The body of a 295 g desktop biped; everything else hangs on it. Measure x from the middle, y backward from the hip pitch axes, z up from the hip roll axes (mm).

- Two SG90 hip servos: axes at x ±21.5, z 0, outputs rearward, backs at y −6.3, long ends inward.
- A plate closes each from the front at y −7.8, screwed at x 2.2 and 31.1.
- Two SG90 shoulder servos: axes at y −1.5, z 46.4, outputs outward, tabs seated at x ±27, long ends down.
- Driver board behind, 62.2 × 25.4: holes 55.9 × 19, centred at z 29, front face at y 11.7.
- Back cover: screws down at x ±24.5, y 12.5, z 50.5.
- All four leads must reach the driver.
- A ribbon comes in from above; its taped end, 10.8 × 2 × 4, must be held against pulling.
- Shoulder brackets turn beyond x ±37.4.
- Each servo can give 0.15 N m. Screws are M2.
- One a year, used indoors.

Four servos, a board and a cover at fixed places, once a year: I print it in one piece in PLA, standing on the hip housings.

The body is 66 mm wide, clear of the shoulder brackets. A shaft 14 mm wide runs up the middle as the way for the leads. The shoulder pockets are 20 mm deep and open into it, which leaves 4 mm behind each servo for its lead. Two ducts lead from the shaft to the back, one under the driver and one over it.

The hip servos' leads come in at the front through a recess 11 mm deep. Its roof slopes at 45° and, but for the middle, prints without support, as do the undersides of the driver's posts and the cover's lugs. Servo pockets and duct roofs do need some, and so does the recess's roof where it crosses the shaft: the front wall starts there on an edge 14 mm long with nothing behind it.

The ribbon's taped end is glued into a fork with a 2.2 mm slot at the shaft's front wall. The breastplate bulges 5 mm, which gives the shaft its room there.

CAD program (CadQuery, mm):

```python
"""Torso."""

import math

import cadquery as cq

LEG_X = 21.5                    # roll axes from the middle
ANKLE_RISE = 18                 # ankle roll to ankle pitch
SHIN = 30.5
THIGH = 35
HIP_RISE = 20                   # hip pitch to hip roll
SIDES = {"left": 1, "right": -1}
SERVO_NEAR, SERVO_FAR, SERVO_W = 6.2, 16.8, 12.2
TAB_Z, TAB_T, TAB_OUT, TAB_HOLE_OUT = 16, 2.5, 4.5, 2.5
TAB_HOLES = (-SERVO_NEAR - TAB_HOLE_OUT, SERVO_FAR + TAB_HOLE_OUT)
LEAD_Z, LEAD_D = 4.5, 1.1       # the lead leaves the case's short end at the seam of its bottom cap, three cores side by side
TAB_SCREW_L = 7
PILOT = 1.6
PILOT_DEPTH = 4.2
FIT, LEAD_IN = 0.3, 0.3         # play in a pocket; chamfer at its mouth
SLIP = 0.2                      # play of a printed fit that a finger pushes home
END_PLAY = 0.7                  # between a hip servo's front plate and the leg's bracket ahead of it
BOX_NEAR = 12
BOX_W = 14.4
LEAD_ROOM, PAD_W = 1.5, 8           # pads under the tabs lift the servo, and its lead runs beneath it to the slot
LEAD_PASS, LEAD_BAY, LEAD_WAY = 1.6, 1.7, 4.2       # room beside the case as it goes in; depth of the bay at the lead's root; width of bay and channel
PLATE_T = 1.6
BOSS_H = 1.5
PLATE_HOLES = (-9.6, TAB_HOLES[1])
LAP_T = 1.6
IDLE_BRACKET_T = 2
IDLE_Z = -(LEAD_ROOM + PLATE_T + BOSS_H + END_PLAY)
SOLE_T = 0.3
FOOT_T = 3
ROLL_Z = SOLE_T + FOOT_T + BOX_W / 2
ANKLE_Z = ROLL_Z + ANKLE_RISE
KNEE_Z = ANKLE_Z + SHIN
HIP_Z = KNEE_Z + THIGH
WAIST_Z = HIP_Z + HIP_RISE
ROLL_Y = IDLE_BRACKET_T - LAP_T - BOX_NEAR - IDLE_Z     # backs of the roll servos, from the pitch axis next to them
TORSO_W, TORSO_FRONT, TORSO_BACK, TORSO_TOP, TORSO_CHAMFER = 66, -10.3, 8.5, 57.5, 2.5
CHEST_W, CHEST_LOW_W, CHEST_BULGE, CHEST_FULL = 54, 40, 5, 34
BELLY_W, BELLY_LOW, BELLY_TOP, BELLY_DEPTH = 62, 7.4, 20, 11
NECK_W, NECK_WALL, NECK_BACK = 14, 2, 6
NECK_FRONT = TORSO_FRONT - CHEST_BULGE + NECK_WALL
DUCT_W, DUCT_H, DUCT_UP = 14, 7, 42             # from the neck to the back box, under and over the driver
SHOULDER_X, SHOULDER_Y, SHOULDER_UP = 11, -1.5, 46.4
NOOK_FRONT, NOOK_BACK, NOOK_LOW = -8.1, 7, 24.5
WELL_X = 24.5
WELL_L = 8
WELL_DEPTH = 5.4
POST_D = 5
WALL = 1.4
DRIVER_HOLES = (55.9, 19)
DRIVER_UP = 29
DRIVER_POST = 3.2
RIBBON_END = (2.5, -6.5, 169.5)     # in the neck, where the driver's ribbon is gripped and split into cores
SLEEVE, FORK = (10.8, 2, 4), 5      # the taped end of a ribbon, and the fork that takes it


def span(x, y, z):
    """A block between two values on each axis."""
    size = [abs(b - a) for a, b in (x, y, z)]
    return cq.Workplane("XY").box(*size).translate(tuple((a + b) / 2 for a, b in (x, y, z)))


def prism(x, reach, points):
    """A profile in y and z, extruded both ways from x."""
    return cq.Workplane("YZ", origin=(x, 0, 0)).polyline(points).close().extrude(reach, both=True)


def bore(at, way, d, depth):
    """A flat-bottomed hole from a point on a face."""
    return cq.Workplane(cq.Plane(origin=at, normal=way)).circle(d / 2).extrude(depth)


def servo_pocket(body, mouth, depth, pads=0.0):
    """Room for an SG90 below the plane of its tabs: long enough for case and lead to pass in together, with a bay for the lead's bend."""
    middle, length = (SERVO_FAR - SERVO_NEAR) / 2, SERVO_NEAR + SERVO_FAR
    sides = (length + LEAD_PASS - 2 * LEAD_IN, SERVO_W + FIT)
    flare = 2 * LEAD_IN * math.tan(math.radians(30))
    body = body.cut(
        cq.Workplane(mouth).workplane(offset=-pads - LEAD_IN).center(middle, 0)
        .rect(*sides)
        .workplane(offset=LEAD_IN)
        .rect(sides[0] + flare, sides[1] + flare)
        .loft()
    )
    if pads:
        body = body.union(cq.Workplane(mouth).center(middle, 0).rect(length + 2 * TAB_OUT, PAD_W).extrude(-pads - LEAD_IN))
    body = body.cut(cq.Workplane(mouth).center(middle, 0).rect(length + LEAD_PASS, SERVO_W + FIT).extrude(-depth))
    end, roof = -SERVO_NEAR - LEAD_BAY, LEAD_Z + LEAD_D - TAB_Z
    body = body.cut(
        cq.Workplane(cq.Plane(mouth.origin, mouth.xDir, mouth.yDir * -1))
        .polyline([(-SERVO_NEAR, -depth), (end, -depth), (end, roof), (-SERVO_NEAR, roof + LEAD_BAY)])
        .close()
        .extrude(LEAD_WAY / 2, both=True)
    )
    for x in TAB_HOLES:
        body = body.cut(bore(mouth.toWorldCoords((x, 0, 0)), mouth.zDir * -1, PILOT, TAB_SCREW_L - TAB_T + 1))
    return body


def servo_housing(body, seat):
    """The pocket of a leg servo whose back lies on this plane, and the pilots for its backplate."""
    mouth = cq.Plane(seat.toWorldCoords((0, 0, TAB_Z)), seat.xDir, seat.zDir)
    body = servo_pocket(body, mouth, TAB_Z + LEAD_ROOM, LEAD_ROOM)
    for x in PLATE_HOLES:
        body = body.cut(bore(seat.toWorldCoords((x, 0, -LEAD_ROOM)), seat.zDir, PILOT, PILOT_DEPTH))
    return body


half, low = TORSO_W / 2, -BOX_W / 2
plate_y, rim_y = ROLL_Y - LEAD_ROOM, ROLL_Y + TAB_Z - LEAD_ROOM      # the hip housings' faces
ledge = TORSO_TOP - WELL_DEPTH - LAP_T

chest = (
    cq.Workplane("XY", origin=(0, 0, BELLY_TOP))
    .moveTo(-CHEST_W / 2, TORSO_FRONT)
    .threePointArc((0, TORSO_FRONT - CHEST_BULGE), (CHEST_W / 2, TORSO_FRONT))
    .lineTo(CHEST_W / 2, 0)
    .lineTo(-CHEST_W / 2, 0)
    .close()
    .extrude(TORSO_TOP - BELLY_TOP)
)
chest = chest.intersect(
    cq.Workplane("XZ")
    .polyline([(-CHEST_LOW_W / 2, BELLY_TOP), (CHEST_LOW_W / 2, BELLY_TOP), (CHEST_W / 2 - 1, TORSO_TOP), (1 - CHEST_W / 2, TORSO_TOP)])
    .close()
    .extrude(half)
)
# the breastplate runs out into the belly
chest = chest.cut(prism(0, half, [
    (TORSO_FRONT, BELLY_TOP), (TORSO_FRONT - CHEST_BULGE - 0.5, CHEST_FULL), (TORSO_FRONT - 2 * CHEST_BULGE, BELLY_TOP)]))

torso = prism(0, half, [
    (plate_y, low), (rim_y, low), (rim_y, BELLY_LOW), (TORSO_BACK, BELLY_LOW + TORSO_BACK - rim_y), (TORSO_BACK, TORSO_TOP),
    (TORSO_FRONT, TORSO_TOP), (TORSO_FRONT, BELLY_LOW + plate_y - TORSO_FRONT), (plate_y, BELLY_LOW)])
torso = torso.edges("|Y and <Z").chamfer(TORSO_CHAMFER)
torso = torso.edges("(|Z and <Y) or (|Y and >Z)").fillet(1)
torso = torso.union(chest)

# belly recess, roofed at 45 degrees to print without support on either side of the neck
torso = torso.cut(prism(0, BELLY_W / 2, [
    (TORSO_FRONT, BELLY_LOW), (TORSO_FRONT + BELLY_DEPTH, BELLY_LOW), (TORSO_FRONT + BELLY_DEPTH, BELLY_TOP - BELLY_DEPTH), (TORSO_FRONT, BELLY_TOP)]))

# neck: the way for the driver's ribbon and the leads of the torso's servos
throat = TORSO_FRONT + NECK_WALL
torso = torso.cut(prism(0, NECK_W / 2, [
    (throat, BELLY_LOW), (NECK_BACK, BELLY_LOW), (NECK_BACK, TORSO_TOP), (NECK_FRONT, TORSO_TOP), (NECK_FRONT, CHEST_FULL), (throat, BELLY_TOP + 2)]))
for width, up in ((DUCT_W, BELLY_LOW), (DUCT_W - 4, DUCT_UP)):
    torso = torso.cut(span((-width / 2, width / 2), (0, TORSO_BACK), (up, up + DUCT_H)))

# fork that grips the driver's ribbon, so that no pull reaches its plug
grip_x, grip_top = RIBBON_END[0], RIBBON_END[2] - WAIST_Z
torso = torso.union(prism(grip_x, SLEEVE[1] / 2 + LAP_T, [
    (NECK_FRONT, grip_top), (NECK_FRONT, grip_top - SLEEVE[2] - FORK), (NECK_FRONT + FORK, grip_top - SLEEVE[2]), (NECK_FRONT + FORK, grip_top)]))
torso = torso.cut(span(
    (grip_x - (SLEEVE[1] + SLIP) / 2, grip_x + (SLEEVE[1] + SLIP) / 2), (RIBBON_END[1] - SLEEVE[0] / 2, 0), (CHEST_FULL, grip_top)))

for s in SIDES.values():
    torso = servo_housing(torso, cq.Plane((s * LEG_X, ROLL_Y, 0), (-s, 0, 0), (0, 1, 0)))
    shoulder = cq.Plane((s * (SHOULDER_X + TAB_Z), SHOULDER_Y, SHOULDER_UP), (0, 0, -1), (s, 0, 0))
    torso = torso.cut(span((shoulder.origin.x, s * half), (NOOK_FRONT, NOOK_BACK), (NOOK_LOW, TORSO_TOP)))
    torso = servo_pocket(torso, shoulder, SHOULDER_X + TAB_Z - NECK_W / 2)
    # lugs that carry the back box
    torso = torso.union(prism(s * WELL_X, POST_D / 2, [
        (TORSO_BACK, ledge), (TORSO_BACK, ledge - WELL_L - 3), (TORSO_BACK + WELL_L - 1, ledge - 4), (TORSO_BACK + WELL_L - 1, ledge)]))
    torso = torso.cut(bore((s * WELL_X, TORSO_BACK + WELL_L / 2, ledge), (0, 0, -1), PILOT, PILOT_DEPTH))
    for up in (DRIVER_UP - DRIVER_HOLES[1] / 2, DRIVER_UP + DRIVER_HOLES[1] / 2):       # posts for the driver, which also back the box's walls
        face = TORSO_BACK + DRIVER_POST
        torso = torso.union(prism(s * DRIVER_HOLES[0] / 2, half - WALL - FIT - DRIVER_HOLES[0] / 2, [
            (TORSO_BACK, up + POST_D / 2), (TORSO_BACK, up - POST_D / 2 - DRIVER_POST), (face, up - POST_D / 2), (face, up + POST_D / 2)]))
        torso = torso.cut(bore((s * DRIVER_HOLES[0] / 2, face, up), (0, -1, 0), PILOT, PILOT_DEPTH))

result = torso
```
